- Keeps a sealed ball bearing, 50 × 65 × 7, in its seat in a robot's wrist. Another bearing takes the end thrust, so this one only must not creep out.
- Datum: the bearing's outer face, flush with the floor of a round recess 87 mm wide and 3 mm deep.
- Fixing: four M3 threads in that floor, on a 78 mm circle.
- The inner ring turns with the wrist and reaches 54.7 mm diameter. Nothing may rub on it.
- A toothed belt runs 6.5 mm above the datum and crosses the recess, so screw heads must stay below that.
- Behind a cover, dry. Quantity: 400 a year.

The load is only the odd push, so a flat ring is enough. Laser-cut S235 sheet costs little and needs no tool, and zinc keeps it from rusting behind the cover.

The bore is 61 mm. It overlaps the bearing's outer ring by 2 mm all round and stays more than 3 mm clear of the turning inner ring.

The belt limits the height. With 2.5 mm of sheet and a 3 mm M3 head, the stack ends at 5.5 mm, 1 mm under the belt. The ring itself lies wholly within the recess.

At 86 mm the outside drops into the recess with 0.5 mm of play. The four holes are 3.4 mm and leave 2.3 mm of metal to the edge. The screws locate the ring, which need not be centred exactly.

CAD program (build123d, mm):

```python
"""Bearing retainer."""

import math
from typing import NamedTuple
from build123d import *

FLOOR = Location()
PITCH = {3: 0.5, 4: 0.7, 5: 0.8, 6: 1, 8: 1.25, 10: 1.5, 12: 1.75, 14: 1, 16: 1.5, 25: 1.5, 28: 1.5, 36: 1.5}
TAP_DRILL = {3: 2.5, 4: 3.3, 5: 4.2, 6: 5, 8: 6.8, 10: 8.5, 12: 10.2, 14: 13, 16: 14.5, 25: 23.5, 36: 34.5}
CLEAR = {3: 3.4, 4: 4.5, 5: 5.5, 6: 6.6, 8: 9, 10: 11}


def level(z, way=1, x=0, y=0):
    """A face that looks up (or down); sketches on it read x, y (or x, -y)."""
    return Plane((x, y, z), (1, 0, 0), (0, 0, way))


def side(y, way=-1, x=0, z=0):
    """A face that looks to the right side (or the left); sketches on it read x, z (or x, -z)."""
    return Plane((x, y, z), (1, 0, 0), (0, way, 0))


def polar(r, angle, x=0, y=0):
    return x + r * math.cos(math.radians(angle)), y + r * math.sin(math.radians(angle))


def ring(pcd, count, start=0):
    return [polar(pcd / 2, start + 360 * k / count) for k in range(count)]


def disc(d, u=0, v=0):
    return [(u, v, d / 2)]


def tangents(arcs, inset=0):
    """For each arc (centre u, v, radius; negative in a hollow corner) of an anticlockwise outline: its start, middle and end."""
    normals = [math.atan2(b[1] - a[1], b[0] - a[0]) - math.acos((a[2] - b[2]) / math.dist(a[:2], b[:2])) for a, b in zip(arcs, arcs[1:] + arcs[:1])]
    spans = []
    for (u, v, r), before, after in zip(arcs, normals[-1:] + normals, normals):
        sweep = (after - before) % math.tau if r > 0 else -((before - after) % math.tau)
        spans.append([polar(r - inset, math.degrees(before + sweep * t), u, v) for t in (0, 0.5, 1)])
    return spans


def outline(arcs, inset=0):
    """The closed wire of these arcs and the straight lines that touch them."""
    if len(arcs) == 1:
        return Wire.make_circle(arcs[0][2] - inset, level(0, 1, *arcs[0][:2]))
    spans = tangents(arcs, inset)
    return Wire([edge for a, b in zip(spans, spans[1:] + spans[:1]) for edge in (Edge.make_three_point_arc(*a), Edge.make_line(a[2], b[0]))])


def turned(face, profile):
    """A body of revolution about the face's normal. Corners are (diameter, height), then a fillet (+) or chamfer (-)."""
    with BuildPart() as body:
        with BuildSketch(Plane(face.origin, face.x_dir, -face.y_dir)) as half:
            with BuildLine():
                Polyline(*[(c[0] / 2, c[1]) for c in profile], close=True)
            make_face()
            for d, h, size in (c for c in profile if len(c) == 3):
                (fillet if size > 0 else chamfer)(half.vertices().sort_by_distance((d / 2, h, 0))[0], abs(size))
        revolve(axis=Axis(face.origin, face.z_dir))
    return body.part.solid()


class Holes(NamedTuple):
    """Drilled into a face at these spots. A blind hole ends in the drill's point; thread: tapped so deep; flat: a counterbore or spot face."""
    face: Plane
    spots: list
    d: float
    depth: float
    thread: float = 0
    flat: bool = False
    above: float = 0  # how far the metal stands over the face
    fine: float = 0  # the thread's pitch, if it is not the usual one

    def pitch(self):
        return self.fine or PITCH[self.d]

    def core(self):
        return math.floor(10 * (self.d - self.fine)) / 10 if self.fine else TAP_DRILL[self.d]

    def places(self, lift=0):
        return [Location(self.face) * Pos(u, v, lift) for u, v in self.spots]

    def points(self, lift=0):
        return [place.position for place in self.places(lift)]

    def tool(self):
        core = self.core() if 0 < self.thread < self.depth else self.d
        tapped = [(self.d, -self.thread), (core, -self.thread)] if core < self.d else []
        return turned(Plane.XY, [(0, self.above), (self.d, self.above), *tapped, (core, -self.depth), (0, -self.depth - (0 if self.flat else 0.3 * core))])


def tapped(face, spots, d, depth, through=False):
    return Holes(face, spots, d, depth, depth, True) if through else Holes(face, spots, d, depth + 3 * PITCH[d], depth)


def through(face, spots, d, depth, above=0):
    return Holes(face, spots, d, depth, flat=True, above=above)


def machine(*features):
    """Cuts these features out of the part that is being built."""
    tools = [(feature.tool(), feature.places() if isinstance(feature, Holes) else [FLOOR]) for feature in features]
    add([place * tool for tool, places in tools for place in places], mode=Mode.SUBTRACT)


SLOT_Y = 42
WAVE_5_FLANGE = 86
SUPPORT_BEARING, SUPPORT_Y = (50, 65, 7), 44
RETAINER_Y = SUPPORT_Y + SUPPORT_BEARING[2]
RETAINER_SCREWS = tapped(side(RETAINER_Y, 1), ring(78, 4, 45), 3, RETAINER_Y - SLOT_Y, True)


def plate(arcs, thickness, *features):
    with BuildPart() as sheet:
        extrude(Face(outline(arcs)), thickness)
        machine(*features)
    return sheet.part


RETAINER_T = 2.5
RETAINER_BORE = through(level(RETAINER_T), [(0, 0)], 61, RETAINER_T)
RETAINER_HOLES = through(level(RETAINER_T), RETAINER_SCREWS.spots, CLEAR[3], RETAINER_T)

result = plate(disc(WAVE_5_FLANGE), RETAINER_T, RETAINER_BORE, RETAINER_HOLES)
```
